- Closes the outboard end of a drone's left inner wing, where the outer wing plugs on. It also holds the aileron's servo.
- Datum: the aileron's hinge line, at the joint face.
- Wing section here: 191 ahead to 63 behind, 32 thick at most, but only about 14 at the servo's rear end. The wing is foam, and is cut to suit.
- Tube sleeves end at the joint: 14 across, 153 ahead and 8.5 up; 12 across, 23 ahead and 3 up. They carry the wing's bending.
- Servo: output on the datum; case from 7 ahead to 22 behind, 12.5 thick, 28 deep. Its ears lie 7 inside the joint, with 2.2 screws 9.6 ahead and 24.6 behind. Peak torque 0.35 N m. It must come out from the joint side, and its lead leaves inboard.
- A flat spring catch, 107 ahead and 13.5 up, has a tang 3.4 x 1.5 that needs firm hold up to 30 inside. The tang runs 3 further, and a 1.5 pin across it there bears on the rib, so that the catch can't pull out.
- 600 a year.

Sleeves, servo and catch must all line up with the outer wing, so one moulding sets all three. It is ASA, which stands sunlight, and is pulled along the span.

The rib is a tray 8 deep, with a 1.8 web glued to the foam and a 1.5 rim. Bosses with bores of 14.03 and 12.03 locate the sleeves.

At the servo's rear end the wing is hardly thicker than the servo, which leaves no room for walls. A box 31 deep therefore stands out of the upper skin round it, with walls of 1.9 behind the web that thin to 1.4 at the inboard end, which is open for the lead. Within the tray's depth, a solid wall over the servo would be up to 5 thick, so it would sink and might pull the rim out of shape. The box is therefore cored from the joint side too, as deep as the ears, which leaves a wall of 2. Two posts behind the ears take the screws, so the servo draws out through the joint face.

The catch is glued into a boss that runs 30 back, and its cross pin bears on the boss's end, so the slot runs right through. Its slot is close round the tang and wider towards the joint, where the spring must bend.

CAD program (build123d, mm):

```python
"""Servo rib left.

Drawn from the aircraft's datum: x runs to the right wing, y forward, z up. A station is the distance aft of the nose tip (y = -station).
The hinge line meets the left joint face at x = -427, y = -539, z = 203.5. The right rib is drawn first, then mirrored.
"""

import math
from functools import cache
from build123d import *

SPAN, LEADING_EDGE, LEADING_EDGE_Z, INCIDENCE = 2180, 348, 208, 2.9
ROOT_CHORD = 257
TIP_CHORD = 228
TAPER_FROM = 360
THICKNESS, CAMBER, TRAILING_EDGE_T = 0.122, 0.28, 3  # of the chord; of the thickness
OUTER_JOINT = 427
RIB_DEPTH = 8
RIB_WALL, RIB_WEB, RIB_PROUD, DRAFT = 1.5, 1.8, 0.35, 1
MAIN_SPAR, REAR_SPAR = (386, 212, 12), (516, 206.5, 10)  # station, height, diameter; sleeves are 2 larger, outer spars 2 smaller
SPARS = (MAIN_SPAR, REAR_SPAR)
HINGE_AT = 539
HINGE_Z = 203.5
SERVO_BOX, SERVO_BOX_END = [(522.6, 194.6), (569.5, 194.6), (569.5, 212.4), (522.6, 218.2)], 396
WING_CATCH = (432, 217)  # station, height
SERVO_CASE = (-7, 22)
SERVO_T = 12.5
SERVO_EAR_Z = -7
SERVO_HOLES = (-9.6, 24.6)
CATCH_T = 1.5
CATCH_ROOT = 22
CATCH_TANG = 8
CATCH_BOSS = 6.6
TANG_WIDTH = 3.4
CATCH_DEPTH = CATCH_ROOT + CATCH_TANG
PILOT_22 = 1.7
CUT = Mode.SUBTRACT


def tan(degrees):
    return math.tan(math.radians(degrees))


def side_view(x):
    """Sketch plane in (station, z); it extrudes toward -x."""
    return Plane((x, 0, 0), (0, -1, 0), (-1, 0, 0))


def rod(a, b, d):
    way = Vector(b) - Vector(a)
    return Solid.make_cylinder(d / 2, way.length, Plane(a, z_dir=way))


def peg(root, tip, d):
    """A drafted boss or core pin, d across at its tip."""
    way = Vector(tip) - Vector(root)
    return Solid.make_cone(d / 2 + way.length * tan(DRAFT), d / 2, way.length, Plane(root, z_dir=way))


def wedge(root, tip, across, width, height):
    """A drafted block or core blade, width (along across) by height at its tip."""
    way = Vector(tip) - Vector(root)
    grow = 2 * way.length * tan(DRAFT)
    return Solid.make_loft([Wire.make_rect(width + g, height + g, Plane(at, across, way)) for at, g in ((root, grow), (tip, 0))], True)


def frame_at(origin, z_dir, x_dir=None):
    return Location(Plane(origin, x_dir=x_dir, z_dir=z_dir))


def aerofoil(chord, thick, camber=0, inset=0, tail=TRAILING_EDGE_T, upto=None):
    """Points (aft, up) of a four-digit section with a blunt tail, from the tail over the top, round the nose and back."""
    def half(f):
        return 5 * thick * (0.2969 * math.sqrt(f) - 0.126 * f - 0.3516 * f ** 2 + 0.2843 * f ** 3 - 0.1036 * f ** 4) + tail / 2 * f

    def skin(u):
        f = u * u
        mean = camber * (1 - ((f - 0.4) / (0.4 if f < 0.4 else 0.6)) ** 2)
        return complex(f * chord, mean + math.copysign(half(f), u))

    end = ((upto or chord) - max(inset, 0)) / chord
    while inset > 0 and half(end) < inset + 0.7:
        end -= 0.002
    points = []
    for k in range(12, -13, -1):
        u = math.sqrt(end) * k / 12
        along = skin(u + 1e-4) - skin(u - 1e-4)
        point = skin(u) - 1j * inset * along / abs(along)
        points.append((point.real - min(inset, 0) * u ** 4, point.imag))
    return points


def closed(points):
    return Wire([Edge.make_spline([Vector(p) for p in points], parameters=list(range(len(points)))), Edge.make_line(points[-1], points[0])])


def chord_z(station):
    return LEADING_EDGE_Z - (station - LEADING_EDGE) * tan(INCIDENCE)


def chord_at(x):
    return ROOT_CHORD - (ROOT_CHORD - TIP_CHORD) * max(x - TAPER_FROM, 0) / (SPAN / 2 - TAPER_FROM)


def wing_section(x, inset=0, like=None, upto=None, set_back=0, share=1, rise=0):
    """The wing's section at x, or that of another place drawn at x; upto ends it at a station."""
    chord = chord_at(like or x)
    thick, nose = chord * THICKNESS * share, LEADING_EDGE + set_back
    points = aerofoil(chord - set_back, thick, thick * CAMBER, inset, upto=upto and upto - nose)
    return closed([(x, -nose - aft, chord_z(nose + aft) + up + rise * aft / (chord - set_back)) for aft, up in points])


def wing_tray(joint, depth, inset=0, web=0, upto=None):
    """The outside of a rib that reaches depth along x from a joint, or with inset and web the room in it."""
    way = math.copysign(1, depth)
    return Solid.make_loft([wing_section(joint - way * bool(inset), inset - RIB_PROUD, joint, upto),
                            wing_section(joint + depth - way * web, inset, joint, upto)], True)


def catch_boss(web):
    """In the catch's own axes (x outboard from the joint face, y up): the boss behind the web, which holds its tang."""
    return peg((1 - web, 0, 0), (-CATCH_DEPTH, 0, 0), CATCH_BOSS)


def catch_slot():
    """A close slot for the tang, and ahead of it room for the beam to bend."""
    return wedge((1 - CATCH_ROOT, 0, 0), (-CATCH_DEPTH - 1, 0, 0), (0, 1, 0), TANG_WIDTH + 0.1, CATCH_T + 0.1).fuse(wedge((0, 0, 0), (-CATCH_ROOT, 0, 0), (0, 1, 0), TANG_WIDTH + 0.45, CATCH_T + 0.7))


def wing_catch_place(side):
    return frame_at((side * OUTER_JOINT, -WING_CATCH[0], WING_CATCH[1]), (0, -side, 0), (side, 0, 0))


def wing_servo_place(side):
    """A servo's own axes: z out along the hinge line from the joint face, x along its case."""
    return frame_at((side * OUTER_JOINT, -HINGE_AT, HINGE_Z), (side, 0, 0), (0, -1, 0))


def servo_bosses():
    return [peg((x, 0, SERVO_EAR_Z), (x, 0, SERVO_EAR_Z - 8.5), 4.6) for x in SERVO_HOLES]


def servo_holes():
    start, end = SERVO_CASE
    return [wedge(((start + end) / 2, 0, 1), ((start + end) / 2, 0, -17), (1, 0, 0), end - start + 0.2, SERVO_T + 0.2),
            *(rod((x, 0, 1), (x, 0, -17), PILOT_22) for x in SERVO_HOLES)]


def servo_box(x0, x1, inset):
    """The servo box's outline, inset by a wall at x0 and drafted toward x1."""
    with BuildPart() as part:
        with BuildSketch(side_view(x0)):
            Polygon(*SERVO_BOX, align=None)
            if inset:
                offset(amount=-inset, kind=Kind.INTERSECTION)
        extrude(amount=x0 - x1, taper=-0.6 if inset else 0.6)
    return part.part


@cache
def make_servo_rib_right():
    back, servo, catch = OUTER_JOINT - RIB_DEPTH, wing_servo_place(1), wing_catch_place(1)
    with BuildPart() as part:
        add(wing_tray(OUTER_JOINT, -RIB_DEPTH))
        add(servo_box(OUTER_JOINT, SERVO_BOX_END, 0))
        add(wing_tray(OUTER_JOINT, -RIB_DEPTH, RIB_WALL, RIB_WEB), mode=CUT)
        add(servo_box(back - 0.8, SERVO_BOX_END - 1, 2), mode=CUT)
        add(servo_box(OUTER_JOINT + SERVO_EAR_Z, OUTER_JOINT + 1, 2.1), mode=CUT)  # room for the ears; with the draft it leaves a wall of 2 over the servo
        add([servo * boss for boss in servo_bosses()])
        add([servo * hole for hole in servo_holes()], mode=CUT)
        for s, z, d in SPARS:
            add(peg((back + 1, -s, z), (OUTER_JOINT - 0.5, -s, z), d + 5.2))
            add(peg((OUTER_JOINT, -s, z), (back - 1, -s, z), d + 2.03), mode=CUT)
        add(catch * catch_boss(RIB_DEPTH))
        add(catch * catch_slot(), mode=CUT)
    return part.part


right = make_servo_rib_right()
plane = Plane.YZ

with BuildPart() as part:
    add(right)
    mirror(about=plane, mode=Mode.REPLACE)

result = part.part
```
